Design the wheel that takes the drive from a servo's motor pinion and passes it to the smaller pinion on its own axis. Datum: the wheel's axis, z 0 at the lower end of that smaller pinion; mm.

- Driven by a brass pinion: 12 teeth, module 0.3, 20°, profile shift +0.4, 9.6 away, covering z -1.0 to 1.4.
- Carries a hardened steel pinion: 14 teeth, module 0.3, shift +0.3, cut 0.015 thinner for backlash. Its lowest 1.2 is turned down to 4.5 across, with a 0.3 bevel, and enters from above.
- Torque 0.034 N m at stall; up to 4,450 rpm.
- Another gear's rim passes above at z 1.7, and a fixed post leaves a radius of 8.2.
- Greased; must resist wear for the servo's life.
- Yearly need: 100,000.

With 9.6 mm centres and a 12-tooth pinion, the wheel has 52 teeth. Its shift of -0.4 matches the pinion's +0.4. The tips come to 15.96 mm across, which leaves 0.22 mm to the post.

The tooth force is 0.034/0.0078 = 4.4 N. On a 1.2 mm face that bends the teeth with about 30 MPa, so steel is not needed. I hob the wheel from 7075 and hard anodise it for wear. The teeth are cut 0.025 mm thinner to allow for the coating, besides 0.015 mm for backlash.

A thickness of 1.2 mm uses the whole turned-down length of the steel pinion and keeps 0.5 mm below the rim above.

The hole is broached with the pinion's own tooth form, 0.04 mm tight on the diameter and 0.01 mm on the flanks. It is plugged while the wheel is anodised, since the coating would make both fits 0.025 mm tighter. The teeth carry the torque, and the fit stops the pinion from creeping out. A 45° countersink guides its teeth into line.

The model, in build123d:

```python
"""First wheel."""

import math
from collections import namedtuple
from build123d import *

Gear = namedtuple("Gear", "module teeth shift thinning")
BACKLASH, HARD_COAT = 0.015, 0.025  # the aluminium wheels' teeth are cut thinner by what anodising adds
WHEEL_1 = Gear(0.3, 52, -0.4, BACKLASH + HARD_COAT)
PINION_1 = Gear(0.3, 14, 0.3, BACKLASH)
PRESSURE_ANGLE = 20
WHEEL_1_T = 1.2
Stub = namedtuple("Stub", "d length pilot lead")
STUB_1 = Stub(4.5, WHEEL_1_T, 3.9, 0.3)
STUB_PRESS = 0.04
FLANK_PRESS = 0.01
STUB_MOUTH = 0.1
ON_BASE = (Align.CENTER, Align.CENTER, Align.MIN)


def seat(d, depth, mouth_d, angle=30):
    """A flat-bottomed hole that goes down from z = 0, with a lead-in at this angle to its axis."""
    lead = (mouth_d - d) / 2 / math.tan(math.radians(angle))
    with BuildPart() as hole:
        with BuildSketch(Plane.XZ):
            Polygon((0, 0), (0, -depth), (d / 2, -depth), (d / 2, -lead), (mouth_d / 2, 0), align=None)
        revolve(axis=Axis.Z)
    return hole.part


def polar(radius, angle):
    return radius * math.cos(angle), radius * math.sin(angle)


def tip_d(gear):
    return gear.module * (gear.teeth + 2 + 2 * gear.shift)


def root_d(gear):
    return gear.module * (gear.teeth - 2.5 + 2 * gear.shift)


def half_tooth(gear, radius):
    """Half the angle that an involute tooth spans at this radius, in radians."""
    alpha, pitch_r = math.radians(PRESSURE_ANGLE), gear.module * gear.teeth / 2
    thickness = gear.module * (math.pi / 2 + 2 * gear.shift * math.tan(alpha)) - gear.thinning
    roll = math.acos(min(1, pitch_r * math.cos(alpha) / radius))
    return thickness / (2 * pitch_r) + math.tan(alpha) - alpha - math.tan(roll) + roll


def tooth_gaps(gear):
    """The gaps between a gear's teeth; one tooth stands on +x."""
    pitch, root, rim = 2 * math.pi / gear.teeth, root_d(gear) / 2, tip_d(gear) / 2 + 0.05
    base = gear.module * gear.teeth / 2 * math.cos(math.radians(PRESSURE_ANGLE))
    foot = base if base > root + 0.05 else root
    radii = (foot, (foot + rim) / 2, rim)
    near = [polar(r, half_tooth(gear, r)) for r in radii]
    far = [polar(r, pitch - half_tooth(gear, r)) for r in radii]
    floor = [polar(root, half_tooth(gear, foot)), polar(root, pitch / 2), polar(root, pitch - half_tooth(gear, foot))]
    with BuildSketch() as gap:
        with BuildLine():
            for three in (near, far, floor):
                ThreePointArc(*three)
            Polyline(near[-1], polar(rim + 0.2, pitch / 2), far[-1])
            if foot > root:
                Line(floor[0], near[0])
                Line(floor[-1], far[0])
        make_face()
    with BuildSketch() as gaps:
        with PolarLocations(0, gear.teeth):
            add(gap.sketch)
    return gaps.sketch


def tight(pinion):
    """The teeth of the hole that is pressed onto this pinion."""
    return pinion._replace(thinning=pinion.thinning + FLANK_PRESS)


def stub_hole(pinion, stub, depth):
    """The toothed hole that grips a pinion's stub, going down from z = 0; the countersink bevels its teeth, which turn the stub's into line."""
    with BuildPart() as hole:
        with BuildSketch():
            Circle((stub.d - STUB_PRESS) / 2)
            add(tooth_gaps(tight(pinion)), mode=Mode.SUBTRACT)
        extrude(amount=-depth)
        add(seat(stub.pilot, depth, stub.d + STUB_MOUTH, 45))
    return hole.part


gear = WHEEL_1
thickness = WHEEL_1_T
pinion = PINION_1
stub = STUB_1

with BuildPart() as part:
    Cylinder(tip_d(gear) / 2, thickness, align=ON_BASE)
    extrude(tooth_gaps(gear), amount=thickness, mode=Mode.SUBTRACT)
    with Locations((0, 0, thickness)):
        add(stub_hole(pinion, stub, thickness), mode=Mode.SUBTRACT)

result = part.part
```
